The 480 V switchgear of a chiller sits in a box behind a door. This piece is the box's back and sides; top and bottom are separate sheets.

- Datum: middle of the back's outer face; y up, z toward the door.
- Two cabinet posts, 434 mm apart, offer M5 screws at x ±226, y ±120. The box bears on them from behind at z = 170.
- Height available: 330 mm.
- M4 fixings in the back: gear plate (416 × 280) at ±198, ±130; switch brackets at x 52, 88, 147, 183, y −51; pipe clips at x −187, −153, −107, −73, −27, 7, y −126.
- 8 mm screw heads need room at x 57.5, 82.5, 152.5, 177.5, y −100.
- M4 screws through the side at −x: y 70, z 130 and 150; y ±12, z 142.
- Gear: about 8 kg. Damp air.
- 600 a year.

One sheet folded to a hat gives back, sides and mounting flanges without a seam. It is 1.5 mm DC01 steel, laser-cut, bent four times and powder-coated after top and bottom are welded in.

The box is 430 mm wide, so its mouth opens between the posts' edges with 2 mm to spare on each side. The 21 mm flanges turn outward and lie behind the posts at z = 170. Four pressed-in M5 nuts there mean that nobody has to hold a nut behind the post. The gear's 80 N puts 20 N of shear on each of the four screws, far below what an M5 bears.

The wrapper is 303 mm high; with the 1.5 mm top and bottom sheets the box reaches 306 mm, which takes the 280 mm plate. Fixings in the back are holes for pressed-in nuts and standoffs, so the wall stays closed. Only the four 10 mm holes for the screw heads stay open behind the brackets, which cover them.

CAD program (CadQuery, mm):

```python
"""Box wrapper."""

import cadquery as cq

BOTH = (1, -1)
CLEAR = {3: 3.4, 4: 4.5, 5: 5.5, 6: 6.6, 8: 9}
CLINCH = {4: (5.4, 7.9, 2), 5: (6.4, 8.7, 2), 6: (8.7, 11, 4)}  # shank, body, height
STANDOFF_D = {3: 4.2, 4: 7.1, 5: 7.1}
HALF_L = 515
FRAME_T = 2
REBATE = 17  # the posts' flanges lie this far behind the skin
SEAT = REBATE + FRAME_T  # and those of base and roof behind them
POST_SCREW_X = 226
BOX_SCREW_Z = (430, 670)
DECK_T = 1.5
BOX_W, BOX_H, BOX_T, BOX_Y, BOX_Z, BOX_FLANGE = 430, 306, DECK_T, 326, 550, 21
BOX_D = HALF_L - SEAT - BOX_Y
PLATE_HOLES = (396, 260)
DOOR_SWITCH_Y = 70
SWITCH_X = (-165, -70)
SWITCH_Z = 450
SWITCH_HOLES = 25
BRACKET_HOLES = [(-18, 49, 0), (18, 49, 0)]
HEAD_HOLE = 10
LOW_SWITCH_TURN = (190, 70, 415)
P_CLIP_EYE = 9
CLIP_X = {"High gauge": 10, "Low switch": 90, "Low gauge": 170}
CLIP_APART = 34
CLIP_Z = LOW_SWITCH_TURN[2]
LOCK_DEEP = 32
KEEPER_HOLES = [(0, -12, -15), (0, 12, -15)]

BRACKET_SCREWS = [(-x - hx, SWITCH_Z + hy - BOX_Z) for x in SWITCH_X for hx, hy, _ in BRACKET_HOLES]
CLIP_POSTS = [(-x - hand * CLIP_APART / 2, CLIP_Z + P_CLIP_EYE - BOX_Z) for x in CLIP_X.values() for hand in BOTH]
KEEPER_Z = BOX_D + SEAT - LOCK_DEEP + 0.1
KEEPER_SCREWS = [(y, KEEPER_Z + z) for _, y, z in KEEPER_HOLES]

side = [(BOX_W / 2, 0), (BOX_W / 2, BOX_D - BOX_T), (BOX_W / 2 + BOX_FLANGE, BOX_D - BOX_T)]
back = [(BOX_W / 2 - BOX_T, BOX_T), (BOX_W / 2 - BOX_T, BOX_D), (BOX_W / 2 + BOX_FLANGE, BOX_D)]
wrapper = (
    cq.Workplane("XZ", origin=(0, BOX_H / 2 - BOX_T, 0))
    .polyline([*[(-x, z) for x, z in reversed(side)], *side, *reversed(back), *[(-x, z) for x, z in back]])
    .close()
    .extrude(BOX_H - 2 * BOX_T)
)

# bends have an inside radius of BOX_T
for (x, z), r in ((back[0], BOX_T), (side[1], BOX_T), (side[0], 2 * BOX_T), (back[1], 2 * BOX_T)):
    for hand in BOTH:
        wrapper = wrapper.edges("|Y").edges(cq.selectors.NearestToPointSelector((hand * x, 0, z))).fillet(r)

# flanges
wrapper = wrapper.cut(
    cq.Workplane("XY", origin=(0, 0, BOX_D - BOX_T))
    .pushPoints([(hand * POST_SCREW_X, z - BOX_Z) for hand in BOTH for z in BOX_SCREW_Z])
    .circle(CLINCH[5][0] / 2)
    .extrude(BOX_T)
)

# back
wrapper = wrapper.cut(cq.Workplane("XY").rarray(*PLATE_HOLES, 2, 2).circle(STANDOFF_D[4] / 2).extrude(BOX_T))
for points, d in (
    ([(hand * SWITCH_HOLES / 2 - x, SWITCH_Z - BOX_Z) for x in SWITCH_X for hand in BOTH], HEAD_HOLE),
    (BRACKET_SCREWS, CLINCH[4][0]),
    (CLIP_POSTS, STANDOFF_D[4]),
):
    wrapper = wrapper.cut(cq.Workplane("XY").pushPoints(points).circle(d / 2).extrude(BOX_T))

# side wall with the door switch and the keeper
wrapper = wrapper.cut(
    cq.Workplane("YZ", origin=(-BOX_W / 2, 0, 0))
    .pushPoints([*[(DOOR_SWITCH_Y, BOX_D - behind) for behind in (20, 40)], *KEEPER_SCREWS])
    .circle(CLEAR[4] / 2)
    .extrude(BOX_T)
)

result = wrapper
```
